Four linear actuators move the arm of a robot. The base of each is pinned between two plates that stand on a cross tube of the arm. This is that plate, and 200 a year are wanted.

From the pin's axis as datum:

- Pin: 12 mm, fitted closely, with no bush.
- Cross tube: steel, 35 mm outside, its axis 35 mm away and parallel to the pin.
- Actuator eye: 19 mm wide and 13 mm in radius round the pin; it swings between the two plates, which stand 20 mm apart.
- Actuator body: 32 mm thick from 17 mm off the pin's axis onward, so it stays outside the gap. It points away from the tube, and swings up to 42° to either side of that.
- Load: 8 kN from the actuator, so 4 kN on each plate, in any direction within its plane, many times a day.
- Outdoor use.

Both plates of a pair have to line up well enough for the pin to slide through by hand.

With 4 kN in the plane of a plate, thickness matters mainly at the pin. In 5 mm S355 the pin presses with 4,000 / (12 x 5) = 67 MPa, low enough to do without a bush.

The outline is a drop: 14 mm radius round the pin, which stays 3 mm clear of the actuator's body, widening to 24 mm round the tube. The worst pull is square to the line between the two. At the tube's surface it bends the plate with 4 kN x 17.5 mm = 70 N·m, and about 40 mm of width keeps that near 55 MPa.

The plate rings the whole tube, through a hole 0.3 mm larger, instead of butting against it, so the weld runs all the way round on a long line.

It is cut by laser, with the pin's hole at 11.5 mm; the 12 mm drawn is the finished size. Once the plates are welded to the tube, the holes of a pair are reamed to 12 mm in line, so the pin slides through both.

The part in CadQuery (millimetres):

```python
"""Jack lug."""

import math
import cadquery as cq

WELD_GAP = 0.3  # added to a hole that a tube is welded into
JACK_PIN = 12
LUG_T = 5
LUG_REACH = 35
SLEEVE = (35, 5)
PIN_END_R = 14
SLEEVE_END_R = 24


def polar(radius, angle, centre=(0, 0)):
    return (centre[0] + radius * math.cos(math.radians(angle)), centre[1] + radius * math.sin(math.radians(angle)))


# direction from each end's centre to where the straight sides touch it
tangent = math.degrees(math.acos((PIN_END_R - SLEEVE_END_R) / LUG_REACH))

lug = (
    cq.Workplane("XY")
    .moveTo(*polar(PIN_END_R, -tangent))
    .lineTo(*polar(SLEEVE_END_R, -tangent, (LUG_REACH, 0)))
    .threePointArc((LUG_REACH + SLEEVE_END_R, 0), polar(SLEEVE_END_R, tangent, (LUG_REACH, 0)))
    .lineTo(*polar(PIN_END_R, tangent))
    .threePointArc((-PIN_END_R, 0), polar(PIN_END_R, -tangent))
    .close()
    .extrude(LUG_T)
    .faces(">Z")
    .workplane(origin=(0, 0, LUG_T))
    .hole(JACK_PIN)
    .center(LUG_REACH, 0)
    .hole(SLEEVE[0] + WELD_GAP)
)

result = lug
```
